We need the outer panel of a drone's left wing, from the mid-span seam to the tip piece, 124 mm further out. It carries lift and the outer end of the elevon's hinge.

Datum: leading edge at the inboard seam; x outboard, y aft, z from the chord plane.
- Inboard section: chord 230, 28 thick. Outboard: y = 55.5 to 270.5, 25.5 thick.
- Inner panel: one 3 mm peg at y = 28.5, z = 0.
- Carbon sleeve, 9 mm outside, enters at y = 95.5, z = 3 and runs 121 outboard. It may lie 0.5 off fore or aft.
- Tip piece: a round 3.3 mm hole at y = 76.5, z = -1.5, and a slot at y = 190.5, z = 3.5.
- Hinge axis, for a 2 mm rod: y = 195 inboard, 237.5 outboard, z = 4.6. The elevon has an 8 mm gap for its support, centred at x = 106.

At 25 m/s the panel lifts 10 N and the tip adds 6 N. Sixty a year, flown in rain.

A panel this light is mostly skin, so the skin sets the process. Powder-printed PA12 gives 0.8 mm walls with the ribs in place and no mould. It stands on its root rib, so each layer is one clean aerofoil.

The shell stops 3.2 mm ahead of the hinge at a 0.8 mm web, which closes the section and stiffens it in twist. Two diagonal ribs, also 0.8 mm, brace the skins between the end ribs. Their windows save weight and let the powder out.

The sleeve takes the bending from panel and tip. Its bore is a slot of 9.3 x 10.3 mm, held by a collar at each end: close in height, free by 0.5 mm fore and aft, so the sleeve finds its own line before the epoxy sets.

One 5 mm hinge lug leaves 1.5 mm each side in the elevon's gap, so it supports the elevon without locating it endwise. Its bore is 2.25 mm. The inboard face has a round 3.3 mm hole for the peg, and two pegs stand out at the tip.

The part in build123d (millimetres):

```python
"""Outer wing left, drawn where it sits on the drone: the brief's datum lies at x = 461, y = -50.5, z = 60."""

import math
from functools import cache
from build123d import *

CHORD_Z = 60
ROOT_X, PANEL_X, MID_X, TIP_X = 232, 270, 461, 585  # seams along the span
HALF_BODY = [
    (0, -415, 138, -180, 69, 44, 23, 0, 1.6),
    (30, -407, 138, -180, 67, 43, 21, 0, 1.6),
    (55, -388, 136, -178, 61, 41, 14, 0, 1.6),
    (80, -353, 129, -166, 51, 36, 5, 0, 2),
    (100, -306, 119, -146, 43, 30, 1.5, 0, 3.5),
    (120, -261, 111, -122, 35, 23, 0.5, 0, 6),
    (140, -227, 106, -102, 29, 17, 0.5, 0, 7),
    (165, -199, 103, -87, 25, 13, 0.5, 0, 7),
    (200, -171, 103, -78, 22.5, 10.5, 0.5, 0, 7),
    (ROOT_X, -153, 106, -74, 22, 10, 0.5, 0, 7),
]
BODY = [(-row[0], *row[1:]) for row in HALF_BODY[:0:-1]] + HALF_BODY
WING = [HALF_BODY[-1], (TIP_X, 5, 220, 70, 17.5, 8, 0.5, 8, 7)]
WASHOUT_PIVOT = 0.7  # share of the chord
SKIN, RIB, RIM, WING_RIM = 0.8, 0.8, 5, 3.5  # walls, ribs, and what the ribs' windows leave
GAP, SLIDE, LEAD_IN = 0.3, 0.25, 0.3  # play between printed pieces, and where one slides or turns; chamfer at the mouth of a bore
PEG_D, PEG_L = 3, 4  # pegs that locate the bonded seams
PEG_FLOAT = 0.8  # each way, in a slot: two prints shrink unlike, so a seam has one round hole at most
PANEL_PEGS, TIP_PEGS = [(MID_X, -22, 60)], [(TIP_X, 26, 58.5), (TIP_X, 140, 63.5)]
SPARS = {"main": (-40, 65, 12, 11), "rear": (45, 63, 8, 7)}  # y, z, outside, bore
SLEEVES = {"main": (13, 12.1, 152), "rear": (9, 8.1, 312)}  # outside, bore, length
SLEEVE_FLOAT = 0.5  # each way along y: the sleeves are bonded while they sit on the spars, and the rear one finds its own place
OUTER_RIBS = [((463, -49), (583, 174)), ((583, 4), (463, 136))]
HINGE_ROOT, HINGE_TIP, HINGE_Z = (PANEL_X, 80), (TIP_X, 187), 64.6
HINGE = Plane((*HINGE_ROOT, HINGE_Z), x_dir=(TIP_X - PANEL_X, HINGE_TIP[1] - HINGE_ROOT[1], 0), z_dir=(0, 0, 1))
WEB = 3.2
HINGE_D = 2
LUGS = (22, 180, 314)
LUG_W = 5
CUT, CLIP = Mode.SUBTRACT, Mode.INTERSECT


def block(x=(-700, 700), y=(-500, 500), z=(-50, 200)):
    return Solid.make_box(x[1] - x[0], y[1] - y[0], z[1] - z[0], Plane((x[0], y[0], z[0])))


def pin(d, start, way):
    """A cylinder from start along the vector way."""
    return Solid.make_cylinder(d / 2, Vector(way).length, Plane(start, z_dir=way))


def through(rows, s):
    """The row at station s, on curves that pass through the given rows and never overshoot them."""
    def slope(i, c):
        near = rows[max(i - 1, 0):i + 2]
        rates = [(b[c] - a[c]) / (b[0] - a[0]) for a, b in zip(near, near[1:])]
        return 2 * rates[0] * rates[-1] / (rates[0] + rates[-1]) if rates[0] * rates[-1] > 0 else 0

    k = max(i for i in range(len(rows) - 1) if i == 0 or rows[i][0] <= s)
    a, b = rows[k], rows[k + 1]
    h = b[0] - a[0]
    t = (s - a[0]) / h
    return [(1 + 2 * t) * (1 - t) ** 2 * a[c] + t * (1 - t) ** 2 * h * slope(k, c) + t * t * (3 - 2 * t) * b[c] + t * t * (t - 1) * h * slope(k + 1, c)
            for c in range(1, len(a))]


def ordinate(row, y, side):
    """The aerofoil's upper (1) or lower (-1) side: an ellipse up to the crest, a cubic behind it.
    The underside stays full and then rises, which gives a tailless wing the reflex that trims it"""
    nose, tail, crest, height, depth, edge, washout, _ = row
    peak = height if side > 0 else depth
    if y < crest:
        z = peak * math.sqrt(max(1 - ((crest - y) / (crest - nose)) ** 2, 0))
    else:
        v = (y - crest) / (tail - crest)
        z = peak - (peak - edge) * (1.5 * v ** 2 - 0.5 * v ** 3 if side > 0 else v ** 3)
    return side * z + washout * ((y - nose) / (tail - nose) - WASHOUT_PIVOT)


def skin_z(x, y, side):
    return CHORD_Z + ordinate(through(BODY if abs(x) <= ROOT_X else WING, x), y, side)


def section(rows, s, wall=0):
    """The aerofoil at station s, in the YZ plane; with wall, the room inside it."""
    def spot(station, t):
        row = through(rows, station)
        y = row[0] + (row[1] - row[0]) * (1 - math.cos(t * math.pi / 2))
        return Vector(0, y, ordinate(row, y, 1 if t > 0 else -1))

    nose, tail, *_, solid = through(rows, s)
    last = math.acos(solid / (tail - nose)) * 2 / math.pi if wall else 1
    points = []
    for t in (last * k / 16 for k in range(-16, 17)):
        point = spot(s, t)
        if wall:
            along = (spot(s, t + 0.002) - spot(s, t - 0.002)).normalized()
            inward = Vector(0, along.Z, -along.Y)
            point += inward * wall * math.hypot(1, (spot(s + 0.5, t) - spot(s - 0.5, t)).dot(inward))
        points.append(point)
    return Wire([Edge.make_spline(points, parameters=list(range(33))), Edge.make_line(points[-1], points[0])])


@cache
def wing(wall=0):
    return Solid.make_loft([Pos(x, 0, CHORD_Z) * section(WING, x, wall) for x in (ROOT_X - 6, TIP_X + 6)], ruled=True)


def window(a, b, rim):
    """An upright window between the plan points a and b, which keeps rim from the skin and has round ends."""
    a, b = Vector(a), Vector(b)
    way = (b - a).normalized()
    bulge = [min(0.3 * (skin_z(p.X, p.Y, 1) - skin_z(p.X, p.Y, -1) - 2 * rim), 6) for p in (a, b)]
    start, end = a + way * bulge[0], b - way * bulge[1]
    plan = [start + (end - start) * (k / 10) for k in range(11)]
    upper, lower = ([Vector(p.X, p.Y, skin_z(p.X, p.Y, side) - side * rim) for p in plan] for side in (1, -1))
    return Wire([Edge.make_spline(upper), Edge.make_three_point_arc(upper[-1], (b.X, b.Y, (upper[-1].Z + lower[-1].Z) / 2), lower[-1]),
                 Edge.make_spline(lower[::-1]), Edge.make_three_point_arc(lower[0], (a.X, a.Y, (upper[0].Z + lower[0].Z) / 2), upper[0])])


def rib(a, b, spans, thick=RIB, rim=RIM):
    """An upright plate from a to b, with a window over each span: in y, or in x where it runs straight across."""
    a, b = Vector(a), Vector(b)
    along = (lambda v: (v - a.X) / (b.X - a.X)) if a.Y == b.Y else (lambda v: (v - a.Y) / (b.Y - a.Y))
    up, across = Vector(0, 0, 140), (b - a).cross(Vector(0, 0, 1)).normalized() * thick
    plate = Face(Wire.make_polygon([a, b, b + up, a + up]), [window(a + (b - a) * along(u), a + (b - a) * along(v), rim) for u, v in spans])
    return Solid.extrude(plate, across).translate(across * -0.5)


def wing_rib(a, b, thick=RIB):
    """A wing rib, with its windows before, between and behind the spars."""
    first, last = a[1] + 14, b[1] - 14
    stops = [first, *(y + side * (d / 2 + 4) for y, _, d, _ in SPARS.values() if first - 10 < y < last + 10 for side in (-1, 1)), last]
    return rib(a, b, [(u, v) for u, v in zip(stops[::2], stops[1::2]) if v - u > 18], thick, WING_RIM)


def seam_rib(x):
    """The two ribs that meet at a seam of the wing, as one plate."""
    nose, tail, *_ = through(WING, x)
    return rib((x, nose - 2), (x, tail + 2), {PANEL_X: [(-124, -51)], MID_X: [(-14, 36), (54, 128)], TIP_X: [(54, 132)]}[x], 2 * RIB, WING_RIM)


def pegs(points, way):
    """Pegs with a pointed lead-in that stand out of a seam's face."""
    way = Vector(way)
    return [pin(PEG_D, Vector(p) - way * 0.5,
                way * (PEG_L - 0.5)).fuse(Solid.make_cone(PEG_D / 2, PEG_D / 2 - 0.6, 1, Plane(Vector(p) + way * (PEG_L - 1), z_dir=way)))
            for p in points]


def peg_slot(point, way, along):
    """It holds a peg closely across, and lets it float along."""
    with BuildPart() as slot:
        with BuildSketch(Plane(Vector(point) - Vector(way), x_dir=along, z_dir=way)):
            SlotCenterToCenter(2 * PEG_FLOAT, PEG_D + GAP)
        extrude(amount=PEG_L + 1.5)
    return slot.part


def peg_holes(points, way):
    """A round hole for a seam's first peg, and for each of the others a slot that points at it."""
    datum, *others = map(Vector, points)
    return [pin(PEG_D + GAP, datum - Vector(way), Vector(way) * (PEG_L + 1.5)), *(peg_slot(p, way, p - datum) for p in others)]


def spar_seats(x0, x1, diameters, shape=pin):
    return [shape(d, (x0, y, z), (x1 - x0, 0, 0)) for (y, z, *_), d in zip(SPARS.values(), diameters) if d]


SLEEVE_HOLES = [sleeve[0] + GAP for sleeve in SLEEVES.values()]


def rear_sleeve_seat(x0, x1):
    """A slotted bore with a lead-in."""
    with BuildPart() as seat:
        with BuildSketch(Plane.YZ.offset(x0 - 0.2)), Locations(SPARS["rear"][:2]):
            SlotCenterToCenter(2 * SLEEVE_FLOAT, SLEEVE_HOLES[1] + 2 * LEAD_IN + 0.4)
        extrude(amount=LEAD_IN + 0.4, taper=45)
        with BuildSketch(Plane.YZ.offset(x0)), Locations(SPARS["rear"][:2]):
            SlotCenterToCenter(2 * SLEEVE_FLOAT, SLEEVE_HOLES[1])
        extrude(amount=x1 - x0)
    return seat.part


def hinge_lug(x):
    with BuildPart() as lug:
        with BuildSketch(HINGE * Plane.YZ.offset(x)):
            Circle(2.1)
            Polygon((0, 2.1), (-WEB - 0.5, 2.1), (-WEB - 0.5, -4.6), (0, -2.1), align=None)
            Circle((HINGE_D + SLIDE) / 2, mode=CUT)
        extrude(amount=LUG_W / 2, both=True)
    return lug.part


def panel(x0, x1, solids, lugs):
    """A length of wing ahead of the hinge, closed by a rear web and braced by diagonal ribs."""
    with BuildPart() as room:
        add(wing(SKIN))
        add(block((x0 - 3, x1 + 3)), mode=CLIP)
        split(bisect_by=Plane(HINGE * Plane.XZ.offset(WEB + SKIN)))
        add([seam_rib(x0), seam_rib(x1), *solids], mode=CUT)
    with BuildPart() as shell:
        add(wing())
        add(block((x0, x1)), mode=CLIP)
        split(bisect_by=Plane(HINGE * Plane.XZ.offset(WEB)))
        add(room.part, mode=CUT)
        add([hinge_lug(x) for x in lugs])
    return shell.part


@cache
def make_outer_wing_left():
    collar = (0, SLEEVE_HOLES[1] + 1.8 + 2 * SLEEVE_FLOAT)
    sleeve_end = PANEL_X + SLEEVES["rear"][2]
    solids = [*(wing_rib(*ends) for ends in OUTER_RIBS), *spar_seats(MID_X, MID_X + 5, collar), *spar_seats(sleeve_end - 5, TIP_X, collar)]
    with BuildPart() as shell:
        add(panel(MID_X, TIP_X, solids, LUGS[2:]))
        add([rear_sleeve_seat(MID_X, sleeve_end + 1), *spar_seats(sleeve_end, TIP_X + 1, (0, 7)), *peg_holes(PANEL_PEGS, (1, 0, 0))], mode=CUT)
        add(pegs(TIP_PEGS, (1, 0, 0)))
    return shell.part


def spot(point):
    return [round(v, 4) for v in Vector(point)]


result = make_outer_wing_left()
```
